- This pinion turns on a fixed 1.99 mm hardened pin in a servo gearbox, and carries the wheel that drives it.
- Carried wheel: brass, with a 3 mm bore 1.7 mm long, at the lower end.
- Driven wheel: steel, 49 teeth, module 0.3, 20 degrees, 15.06 mm over the tips, 9.15 mm away. Its 2 mm face lies 3.3 to 5.3 mm above the lower thrust face.
- Thrust faces above and below are 5.45 mm apart.
- The centres may close by 0.075 mm.
- 0.12 N m at stall, 990 rpm, greased, in a sealed case.
- 60,000 needed a year.

The centres call for 2 x 9.15 / 0.3 - 49 = 12 teeth. At stall they push with 0.12 / 0.0018 = 67 N on a 2 mm face, and I estimate 350 MPa at the roots. Brass yields near 310, so this is 42CrMo4, turned from heat-treated bar, reamed, hobbed, and phosphated to hold grease.

Pinion and wheel are separate because a hob needs room to run out. The teeth stand above a 3.04 mm spigot, and their roots are 3.06 mm across, so the hob passes just over it. The spigot is 0.04 mm over the wheel's bore and 1.75 mm long, so steel rather than brass meets the thrust face. Pressing the wheel on closes the bore by about 0.01 mm, which is all the play it has on the pin, so the bore is reamed to 2 H7 again, and washed, once the wheel is on.

The profile is shifted out by 0.35 module, which leaves 0.53 mm between root and bore, and 0.09 mm between the roots and the wheel's tips. At 5.3 mm over all, it floats 0.15 mm.

The part in CadQuery (millimetres):

```python
"""Second pinion."""

import math
import cadquery as cq

PRESSURE_ANGLE, SHIFT, BACKLASH = 20, 0.4, 0.015  # a gear is thinned by BACKLASH, unless THINNED lists it
MOTOR_PINION, FIRST_WHEEL = (0.3, 9, 0.35), (0.3, 49, -0.5)
FIRST_PINION, SECOND_WHEEL = (0.3, 12, 0.35), (0.3, 49, -SHIFT)
SECOND_PINION, THIRD_WHEEL = FIRST_PINION, SECOND_WHEEL
THIRD_PINION = (0.5, 11, 0.3)
ROOT_ROUND = 0.2  # of a module: the height of the round that the hob leaves at the root
TOPPED = {MOTOR_PINION: 0.01}  # turned under size, so that the tips keep a land
THINNED = dict.fromkeys((FIRST_WHEEL, FIRST_PINION, SECOND_WHEEL, SECOND_PINION, THIRD_WHEEL), 0.035)  # in place of BACKLASH, so that the fine stages run free on moulded centres
THINNED[THIRD_PINION] = 0.05


def tip_d(gear):
    module, teeth, shift = gear
    return module * (teeth + 2 + 2 * shift) - TOPPED.get(gear, 0)


def thinning(gear):
    return THINNED.get(gear, BACKLASH)


SECOND_Z = 24.9
HAT_H = 5.6
HAT_TOP = 1.7
THIRD_Z, THIRD_FACE = 32, 2
SMALL_HUB = 3
PRESS = 0.04
HUB_PROUD = 0.05
PIN_BORE = 2
EDGE = 0.1
GEARS_TOP = THIRD_Z + THIRD_FACE + HUB_PROUD


def teeth(gear):
    """The section of an involute gear, with a tooth on +x."""
    module, count, shift = gear
    alpha, pitch = math.radians(PRESSURE_ANGLE), module * count / 2
    base, root, tip = pitch * math.cos(alpha), pitch + module * (shift - 1.25), tip_d(gear) / 2
    thickness = module * (math.pi / 2 + 2 * shift * math.tan(alpha)) - thinning(gear)

    def half_angle(radius):
        roll = math.acos(min(base / radius, 1))
        return thickness / (2 * pitch) + math.tan(alpha) - alpha - math.tan(roll) + roll

    def point(radius, turn):
        return radius * math.cos(turn), radius * math.sin(turn)

    foot = root + ROOT_ROUND * module
    radii = [foot, max(base, (foot + tip) / 2), tip]
    step = 2 * math.pi / count
    section = cq.Workplane("XY").moveTo(*point(foot, -half_angle(foot)))
    for middle in (k * step for k in range(count)):
        rising, falling = ([point(r, middle + side * half_angle(r)) for r in radii] for side in (-1, 1))
        next_foot = point(foot, middle + step - half_angle(foot))
        section = (
            section.threePointArc(rising[1], rising[2])
            .threePointArc(point(tip, middle), falling[2])
            .threePointArc(falling[1], falling[0])
            .threePointArc(point(root, middle + step / 2), next_foot)
        )
    return section.close()


def bored(diameter, length):
    """A through bore from z = 0, chamfered at both mouths."""
    radius = diameter / 2
    return (
        cq.Workplane("XZ")
        .polyline([(0, 0), (radius + EDGE, 0), (radius, EDGE), (radius, length - EDGE), (radius + EDGE, length), (0, length)])
        .close()
        .revolve(360, (0, 0), (0, 1))
    )


def spigot_pinion(gear, face, hub, hub_length):
    """A pinion on top of the spigot that is pressed into its wheel."""
    return (
        cq.Workplane("XY")
        .circle((hub + PRESS) / 2)
        .extrude(hub_length)
        .faces("<Z")
        .chamfer(EDGE)
        .union(teeth(gear).extrude(face).translate((0, 0, hub_length)))
        .cut(bored(PIN_BORE, hub_length + face))
    )


SECOND_PINION_SIZES = SECOND_PINION, GEARS_TOP - SECOND_Z - HAT_H, SMALL_HUB, HAT_TOP + HUB_PROUD

result = spigot_pinion(*SECOND_PINION_SIZES)
```
